Three motor leads leave the base of a drone's motor side by side and cross an open gap to the pod below; this piece shields them there. Measured from the motor's axis and the arm's centre line, the leads run upright 35.6 mm from the axis. Each is 3.5 mm thick, at a pitch of 3.6 mm across. The motor's outlet is an oval recess of 16.15 x 7.15 mm, open downward from 11.5 mm and 2 mm deep. The finned seat under the motor has its top face at 4 mm, where its radius is 27 mm, and widens to a rim of 33.75 mm radius at -1.4 mm. The pod's shoulder lies at about -4 mm. The leads are potted in silicone. Rain and the rotor's wash reach the piece, but it carries no load. One is needed for each of four motors, 480 a year.

Nothing loads this sleeve, so it only has to fit, insulate and survive weather. Sintered PA12 does that, and the piece is small enough to fill gaps in a powder bed, printed upright.

The outside is an oval of 16 x 7 mm, which leaves a thin gap for adhesive in the outlet. The three leads together measure 10.7 x 3.5 mm, and the opening is 11.2 x 3.8 mm. They pass with little room for potting to run out. The walls are 1.6 mm on the flat sides and 2.4 mm at the ends.

It is 18.4 mm high on its outer side and 12.8 mm on the side toward the motor's axis. A sleeve that ended just below the seat's top face, at 3.5 mm, would leave the lowest 7.5 mm of the gap unshielded. One with a square end at the shoulder would hit the seat's rim, as its inner side is 32.1 mm from the motor's axis. The foot is therefore cut at 42°, along the slope of seat and shoulder. It stands about 0.7 mm above the seat and 1.2 mm above the shoulder, or up to 2 mm at the sleeve's ends, where the round shoulder falls away. Its outer edge is rounded by 1.2 mm, so that it doesn't end in a thin lip.

The inner wall ends above the seat's rim, which the leads would pass with only 0.1 mm to spare. They also have 0.15 mm of play to each side in the opening, so one could lie on the metal, where no silicone gets behind it. The seat's designer is therefore asked for a flat on the rim beside the leads, 1 mm deep, which leaves them 1.1 mm. The seat doesn't have this flat yet, and without it a lead can chafe on the rim, so no motor should fly before it is made. Non-slump silicone closes what the sleeve leaves open. Before motor and seat go onto the pod, it is packed in from below between the leads and the flat, and laid 3 mm thick on the sleeve's foot, where the shoulder squeezes it to between 1.2 and 2 mm. With flat and silicone, the leads are covered down to the shoulder and can't rub on the rim.

CAD program (CadQuery, mm):

```python
"""Lead duct. A short oval sleeve round the leads, bonded into the lead outlet of the motor's base."""

import cadquery as cq

DUCT_Y, DUCT, DUCT_Z, DUCT_H, DUCT_ROUND = -35.6, (16, 7), -5, 18.5, 1.2
DUCT_WAY = (11.2, 3.8)
DUCT_FOOT = (-2.5, 42)  # its height at the leads' middle, and its slope


def duct_section(z, size=DUCT):
    return cq.Workplane("XY", origin=(0, DUCT_Y, z)).slot2D(*size)


duct = duct_section(DUCT_Z).extrude(DUCT_H).faces("<Z").edges().fillet(DUCT_ROUND)

# The foot follows the slope of seat and shoulder; silicone, which is not drawn, closes the slit under it
below_foot = (
    cq.Workplane("XY", origin=(0, DUCT_Y, DUCT_FOOT[0]))
    .transformed(rotate=(DUCT_FOOT[1], 0, 0))
    .rect(40, 40)
    .extrude(-20)
)
duct = duct.cut(below_foot)
duct = duct.cut(duct_section(DUCT_Z, DUCT_WAY).extrude(DUCT_H))

result = duct
```
